Foot lever for a caster's brake, 200,000 a year. It turns on a 12 mm sleeve, flat against the outside of a fork leg. Dimensions are from the axle.

The leg ends in an eye of 11.4 mm radius. Above it the edges lean forward, the rear one by 11.5° and the front one by 37.5°. From 11.2 mm ahead, the leg's face slants outward at 35°. Outside your part, with 0.1 mm of play, sits a sprung 18 mm washer; nut and bolt stand out to 16 mm from the leg.

Treading at the rear must lift the washer's front rim about 1.2 mm against 720 N, using the leg's slant, and stay there. Treading at the front releases it. Both ends of travel need a stop. Allow 150 N of foot force.

The floor is 37.5 mm below; keep 10 mm off it. Stay within 90 mm of the swivel axis, 28 mm ahead.

The leg already offers a ramp, so the lever needs only a step to climb it. I press one from 2 mm S355, case hardened 0.3 mm deep for the rubbing and zinc plated.

The web lies flat on the leg up to about 13 mm ahead of the axle, then steps out by 5.5 mm. Turned up the slant, the step tips the lever on the eye's rear rim: 3.3 degrees over 11.4 + 9 mm lifts the washer's rim by 1.2 mm. Past the crest it drops back a little, so it stays on.

A flange along the top makes two treads, each reaching 44.5 mm from the axle and about 13 mm wide over the web. The flange's underside is 8 mm above the axle, and the washer reaches 9 mm, so it arches over washer and nut. Above each of two slots in the web, metal in line with the flange stands inward as a lug; one meets the leg's rear edge, the other its front edge. At its lowest the lever is over 16 mm off the floor, and it sweeps about 79 mm.

The model, in FreeCAD:

```python
"""Pedal, drawn level: origin on the axle at the web's leg side, x ahead, y up, z out from the leg.

On the caster its front hangs 37 degrees down with the brake off and stands 12 degrees up with it on.
"""

import FreeCAD as App
import Part
from FreeCAD import Vector
from math import asin, cos, radians, sin, sqrt, tan

SLEEVE_HOLE = 12.2
PEDAL_T = 2
TREAD_L, TREAD_Y, TREAD_W, TREAD_CORNER, TREAD_BEND = 44.5, 10, 13, 3, 3.6
ARCH_Y, ARCH_R, ARCH_BLEND = 14.5, 16, 10
WEB_L, FRONT_STRETCH = 37.5, 1.05
SCALLOPS = [(0, -13.4), (15.5, -8), (24.5, -5.8), (32, 0), (35.8, 2.3), (WEB_L, TREAD_Y - TREAD_BEND)]  # crests and notches of the lower edge
CAM_X, CAM_Y, CAM_SPREAD, CAM_SLOPE, CAM_R, STEP = 13, 2.3, 52, 26, 3.6, 5.5
SLOT_CORNER = 1.2
LUGS = [(-20.5, 4.5, 5.6, 0, 2.4), (32.4, 3, 4.8, STEP, 3)]


def pedal_form(sink=0):
    """The pedal's leg side and tread before trimming, or the faces `sink` inside them, as a solid."""
    reach, top = TREAD_L + 10, STEP + sink
    sections = []
    for run, z in ((0, sink), (STEP / tan(radians(CAM_SLOPE)), top)):
        run -= sink * tan(radians(CAM_SLOPE / 2))
        nose_x, nose_y = CAM_X + run, CAM_Y + run * tan(radians(CAM_SPREAD / 2))
        back_x = nose_x - 40 * sin(radians(CAM_SPREAD))
        back_y = nose_y + 40 * cos(radians(CAM_SPREAD))
        points = [(nose_x, -25, z), (nose_x, nose_y, z), (back_x, back_y, z), (-reach, back_y, z), (-reach, -25, z)]
        sections.append(Part.makePolygon([Vector(*p) for p in points + points[:1]]))
    slab = Part.makeBox(2 * reach, 70, 20, Vector(-reach, -25, top))
    form = Part.makeLoft(sections, True, True).fuse(slab).removeSplitter()

    def cam(e):
        return abs(e.CenterOfMass.x) < 25 and abs(e.CenterOfMass.y) < 22

    form = form.makeFillet(CAM_R - sink, [e for e in form.Edges if cam(e) and e.CenterOfMass.z < top - 1])
    form = form.makeFillet(CAM_R - PEDAL_T + sink, [e for e in form.Edges if cam(e) and abs(e.CenterOfMass.z - top) < 0.01])

    # the arch runs into the straight tread edge through a blend on each side
    rise = TREAD_Y + ARCH_BLEND - (ARCH_Y - ARCH_R)
    blend_x = sqrt((ARCH_R + ARCH_BLEND) ** 2 - rise ** 2)
    share = (ARCH_R - sink) / (ARCH_R + ARCH_BLEND)
    arch_x, arch_y = share * blend_x, ARCH_Y - ARCH_R + share * rise
    half_turn = asin(blend_x / (ARCH_R + ARCH_BLEND)) / 2
    mid_x = blend_x - (ARCH_BLEND + sink) * sin(half_turn)
    mid_y = TREAD_Y + ARCH_BLEND - (ARCH_BLEND + sink) * cos(half_turn)
    side, low, high = reach - 2 - sink, TREAD_Y - 34 + sink, TREAD_Y - sink
    outline = [
        Part.LineSegment(Vector(-side, low, 0), Vector(-side, high, 0)),
        Part.LineSegment(Vector(-side, high, 0), Vector(-blend_x, high, 0)),
        Part.Arc(Vector(-blend_x, high, 0), Vector(-mid_x, mid_y, 0), Vector(-arch_x, arch_y, 0)),
        Part.Arc(Vector(-arch_x, arch_y, 0), Vector(0, ARCH_Y - sink, 0), Vector(arch_x, arch_y, 0)),
        Part.Arc(Vector(arch_x, arch_y, 0), Vector(mid_x, mid_y, 0), Vector(blend_x, high, 0)),
        Part.LineSegment(Vector(blend_x, high, 0), Vector(side, high, 0)),
        Part.LineSegment(Vector(side, high, 0), Vector(side, low, 0)),
        Part.LineSegment(Vector(side, low, 0), Vector(-side, low, 0)),
    ]
    plan = Part.Face(Part.Wire([c.toShape() for c in outline])).extrude(Vector(0, 0, 40))
    form = form.common(plan)
    bend = [e for e in form.Edges if all(abs(v.Y - high) < 0.01 and abs(v.Z - sink) < 0.01 for v in e.Vertexes)]
    return form.makeFillet(TREAD_BEND - sink, bend)


edge = [(-x, y) for x, y in SCALLOPS[:0:-1]] + [(x * FRONT_STRETCH, y) for x, y in SCALLOPS]

# the web
rim = [Vector(x, y, -1) for x, y in edge]
scallops = [Part.Arc(rim[k], rim[k + 1], rim[k + 2]).toShape() for k in range(0, len(rim) - 1, 2)]
upper = Part.makePolygon([
    rim[-1],
    Vector(TREAD_L + 1, edge[0][1], -1),
    Vector(TREAD_L + 1, edge[0][1] + ARCH_Y, -1),
    Vector(-TREAD_L - 1, edge[0][1] + ARCH_Y, -1),
    Vector(-TREAD_L - 1, edge[0][1], -1),
    rim[0],
])
web = Part.Face(Part.Wire(scallops + upper.Edges)).extrude(Vector(0, 0, 30))
web = web.cut(Part.makeCylinder(SLEEVE_HOLE / 2, 30, Vector(0, 0, -1)))

# the treads overhang the web, and their edge follows the step
rear, front = (
    [(way * web_l, -1, 0), (way * web_l, z + TREAD_BEND, 1.5), (way * TREAD_L, z + TREAD_BEND, TREAD_CORNER), (way * TREAD_L, z + TREAD_W, TREAD_CORNER)]
    for way, web_l, z in ((-1, WEB_L, 0), (1, WEB_L * FRONT_STRETCH, STEP))
)
corners = rear + [(0, TREAD_W, ARCH_R), (20, TREAD_W + STEP, ARCH_R)] + front[::-1]
profile = Part.makePolygon([Vector(x, -30, z) for x, z, radius in corners + corners[:1]])
treads = Part.Face(profile).extrude(Vector(0, 60, 0))
for x, z, radius in corners:
    if radius:
        treads = treads.makeFillet(radius, [e for e in treads.Edges if e.CenterOfMass.distanceToPoint(Vector(x, 0, z)) < 0.01])

pedal = web.common(treads).common(pedal_form().cut(pedal_form(PEDAL_T)))

for x, foot, width, level, height in LUGS:
    slot = Part.makeBox(width, TREAD_Y, level + TREAD_BEND, Vector(x - width / 2, foot, 0))
    uprights = [e for e in slot.Edges if abs(e.CenterOfMass.z - (level + TREAD_BEND) / 2) < 0.01]
    slot = slot.makeFillet(SLOT_CORNER, uprights)
    lug = Part.makeBox(width, PEDAL_T, height + TREAD_BEND, Vector(x - width / 2, TREAD_Y - PEDAL_T, level - height))
    tips = [e for e in lug.Edges if abs(e.CenterOfMass.y - (TREAD_Y - PEDAL_T / 2)) < 0.01 and e.CenterOfMass.z < level]
    lug = lug.makeFillet(SLOT_CORNER, tips)
    pedal = pedal.cut(slot).fuse(lug).removeSplitter()

result = pedal
Part.show(result)
```
